We need 30,000 of these a year: the piece at the heart of a car's steering joint that links two forks whose pivots cross at right angles. On each of its four arms runs a full ring of 1.5 mm needles in a 13.2 mm race, between 12 and 19 mm from the centre; allow 0.035 mm of play. Their ends are eased by 0.3 mm.

Each arm takes 7.9 kN sideways at 15.5 mm, in either direction. Its end meets a crowned cup floor 18.9 mm out, which should press on it lightly so that there's no end play. A rubber lip rubs on the arm 10.3 mm out, and from 8.5 mm outward the arm must pass through a 12.2 mm opening.

The race less two needles and the play leaves trunnions of 10.165 mm. They have to be hard for the needles and tough at the root, so I forge 16MnCr5, turn it, case harden it to 60 HRC and grind it.

Each end stands 18.95 mm out, 0.05 mm past the cup's floor, which gives the light pressure. The end chamfer is only 0.25 mm, so it stays beyond the needles' straight length even when they float outward. The journal runs plain down to 10 mm, just past the lip, then into an R3 fillet without a step. Bending peaks in that fillet at about 7.9 kN x 6.4 mm / 112 mm³ = 450 MPa nominal. The fillet runs out into a 12.5 mm arm just past the cup's mouth. The arms join a ball-shaped body, 16.5 mm across and flattened to 13.5 mm, with 2 mm blends.

The part in FreeCAD (millimetres):

```python
"""Cross."""

import math

import FreeCAD as App
import Part
from FreeCAD import Vector

CUP_END = 20
FLOOR_DISH = 0.1
CUP_SHEET, CUP_BORE = 1, 13.2
RACE_END = CUP_END - CUP_SHEET
NEEDLE_D = 1.5
NEEDLE_PLAY = 0.035  # in the loose cup, set by the needles' gauge; the press fit takes up 0.01 to 0.03 of it
ARM_D, BODY_D, BODY_T, BODY_BLEND = 12.5, 16.5, 13.5, 2
ARM_END, ARM_NOSE = 22, 5  # end of an arm as forged
EAR_SPREAD = 0.1  # each pair of ears is sprung apart while its cups are staked, and then presses them on the cross
TRUNNION_D = CUP_BORE - 2 * NEEDLE_D - NEEDLE_PLAY
TRUNNION_END = RACE_END - FLOOR_DISH + EAR_SPREAD / 2  # it bears on the middle of the cup's floor: no end play
TRUNNION_CHAMFER = 0.25  # lies beyond the needles' straight length
TRUNNION_ROOT, TRUNNION_FILLET, FILLET_SWEEP = 10, 3, 65  # the journal runs into the arm without a step

ORIGIN = Vector(0, 0, 0)
Z_AXIS = Vector(0, 0, 1)


def four_around(make_part):
    """Make the part along each arm, given the directions along and across it."""
    return [
        make_part(Vector(1, 0, 0), Vector(0, 1, 0)),
        make_part(Vector(0, 1, 0), Vector(-1, 0, 0)),
        make_part(Vector(-1, 0, 0), Vector(0, -1, 0)),
        make_part(Vector(0, -1, 0), Vector(1, 0, 0)),
    ]


def forged_arm(along, across):
    def at(x, y):
        return along * x + across * y

    arm_r = ARM_D / 2
    nose_x, nose_r = ARM_END - ARM_NOSE, arm_r - ARM_NOSE
    on_nose = ARM_NOSE * math.sqrt(0.5)
    side = Part.makePolygon([at(0, 0), at(0, arm_r), at(nose_x, arm_r)])
    nose = Part.Arc(at(nose_x, arm_r), at(nose_x + on_nose, nose_r + on_nose), at(ARM_END, nose_r)).toShape()
    end = Part.makePolygon([at(ARM_END, nose_r), at(ARM_END, 0), at(0, 0)])
    profile = Part.Wire(side.Edges + [nose] + end.Edges)
    return Part.Face(profile).revolve(ORIGIN, along, 360)


def forged_cross():
    # half the section of a ball with two flats, their rims rounded
    ball_r, flat_z = BODY_D / 2, BODY_T / 2
    blend_z = flat_z - BODY_BLEND
    blend_angle = math.asin(blend_z / (ball_r - BODY_BLEND))
    blend_x = (ball_r - BODY_BLEND) * math.cos(blend_angle)
    middle = (blend_angle + math.pi / 2) / 2
    rim = Vector(blend_x, 0, flat_z)
    on_blend = Vector(blend_x + BODY_BLEND * math.cos(middle), 0, blend_z + BODY_BLEND * math.sin(middle))
    on_ball = Vector(ball_r * math.cos(blend_angle), 0, ball_r * math.sin(blend_angle))

    def below(p):
        return Vector(p.x, p.y, -p.z)

    top, bottom = Vector(0, 0, flat_z), Vector(0, 0, -flat_z)
    section = Part.Wire(
        [
            Part.LineSegment(bottom, below(rim)).toShape(),
            Part.Arc(below(rim), below(on_blend), below(on_ball)).toShape(),
            Part.Arc(below(on_ball), Vector(ball_r, 0, 0), on_ball).toShape(),
            Part.Arc(on_ball, on_blend, rim).toShape(),
            Part.LineSegment(rim, top).toShape(),
            Part.LineSegment(top, bottom).toShape(),
        ]
    )
    # the seam goes between two arms
    body = Part.Face(section).revolve(ORIGIN, Z_AXIS, 360).rotated(ORIGIN, Z_AXIS, 45)

    # the arms meet the ball in arcs at this distance, and each other a little further out
    joint = math.sqrt((BODY_D / 2) ** 2 - (ARM_D / 2) ** 2)

    def is_joint(edge):
        c = edge.CenterOfMass
        return joint - 0.05 < max(abs(c.x), abs(c.y)) < BODY_D / 2

    # removeSplitter would leave the ball split at its seam
    unify = Part.ShapeUpgrade.UnifySameDomain(body.multiFuse(four_around(forged_arm)), True, True, True)
    unify.build()
    forging = unify.shape()
    return forging.makeFillet(BODY_BLEND, [e for e in forging.Edges if is_joint(e)])


# From the middle of the end over chamfer and journal into the root fillet, which runs out of the arm.
def turned_off(along, across):
    def at(x, y):
        return along * x + across * y

    r = TRUNNION_D / 2
    sweep = math.radians(FILLET_SWEEP)
    root_x = TRUNNION_ROOT - TRUNNION_FILLET * math.sin(sweep)
    root_r = r + TRUNNION_FILLET * (1 - math.cos(sweep))
    on_root = at(
        TRUNNION_ROOT - TRUNNION_FILLET * math.sin(sweep / 2),
        r + TRUNNION_FILLET * (1 - math.cos(sweep / 2)),
    )
    journal = Part.makePolygon(
        [
            at(TRUNNION_END, 0),
            at(TRUNNION_END, r - TRUNNION_CHAMFER),
            at(TRUNNION_END - TRUNNION_CHAMFER, r),
            at(TRUNNION_ROOT, r),
        ]
    )
    root = Part.Arc(at(TRUNNION_ROOT, r), on_root, at(root_x, root_r)).toShape()
    outside = Part.makePolygon(
        [
            at(root_x, root_r),
            at(ARM_END + 1, root_r),
            at(ARM_END + 1, 0),
            at(TRUNNION_END, 0),
        ]
    )
    profile = Part.Wire(journal.Edges + [root] + outside.Edges)
    return Part.Face(profile).revolve(ORIGIN, along, 360)


cross = forged_cross().cut(four_around(turned_off))
if not cross.isValid():
    cross.fix(1e-7, 1e-7, 1e-3)

result = cross
Part.show(result)
```
